Wood dust and aluminium chips must be kept from a spindle's front bearings by a ring that turns with the shaft. Measure in mm forwards from the shaft's shoulder, against which the ring sits.
- Shaft: diameter 25. A circlip holds the ring at 7.5.
- An O-ring 22 x 1.5 lies in the shaft at 4, in a groove with a 22.6 floor. It seals the ring and turns it.
- Fixed nose round the ring: bore 34.3 from 0.2 to 3.2, then 46.3 to its front face at 6.5. The ring may not touch it; the shaft moves less than 0.1 in any direction.
- Speed 12,000 rpm, either way.
- It must slide off by hand when the bearings are renewed.
- A spanner needs the space beyond 16.
- Yearly need: 1,500.

A ring that never touches does not wear at 12,000 rpm, so the seal is a narrow, stepped gap. The hub is 34 and the rim 46, each 0.15 clear of the nose over 3 mm of length. The step between them lies at 3.5, which leaves 0.3 axially. Dust has to turn two corners to get in.

The front face slopes from 39 to 46 across over the last millimetre, so that dirt runs off the rim outwards.

The bore is 25.02, a slip fit that comes off by hand. It squeezes the O-ring's cord from 1.5 to 1.21, about 19%, enough to seal and to drive a ring that meets no friction. A 0.5 chamfer at the bore's inner end leads it over the O-ring.

It is a plain round part, so it is turned from free-cutting steel and blackened against rust.

The model, in build123d:

```python
"""Flinger. z runs backwards along the shaft's axis; the shaft's shoulder, the brief's zero, lies at z = -33.5."""

from build123d import *

EDGE = 0.5
NOSE_Z = -40
FLINGER_D, FLINGER_FLAT, FLINGER_Z = 46, 39, -41
FLINGER_HUB, FLINGER_STEP, FLINGER_END = 34, -37, -33.5
SLIP = 0.02
LAND_D = 25


def rims(piece, *places):
    """The round edges about the axis at each (diameter, z)."""
    return [e for e in piece.edges().filter_by(GeomType.CIRCLE) for d, z in places
            if abs(2 * e.radius - d) < 0.1 and (e.arc_center - Vector(0, 0, z)).length < 0.1]


bore = LAND_D + SLIP
with BuildPart() as flinger:
    with BuildSketch(Plane.XZ):
        Polygon((bore / 2, FLINGER_Z), (FLINGER_FLAT / 2, FLINGER_Z), (FLINGER_D / 2, NOSE_Z),
                (FLINGER_D / 2, FLINGER_STEP), (FLINGER_HUB / 2, FLINGER_STEP), (FLINGER_HUB / 2, FLINGER_END),
                (bore / 2, FLINGER_END), align=None)
    revolve(axis=Axis.Z)
    chamfer(rims(flinger, (LAND_D, FLINGER_END)), EDGE)

result = flinger.part
```
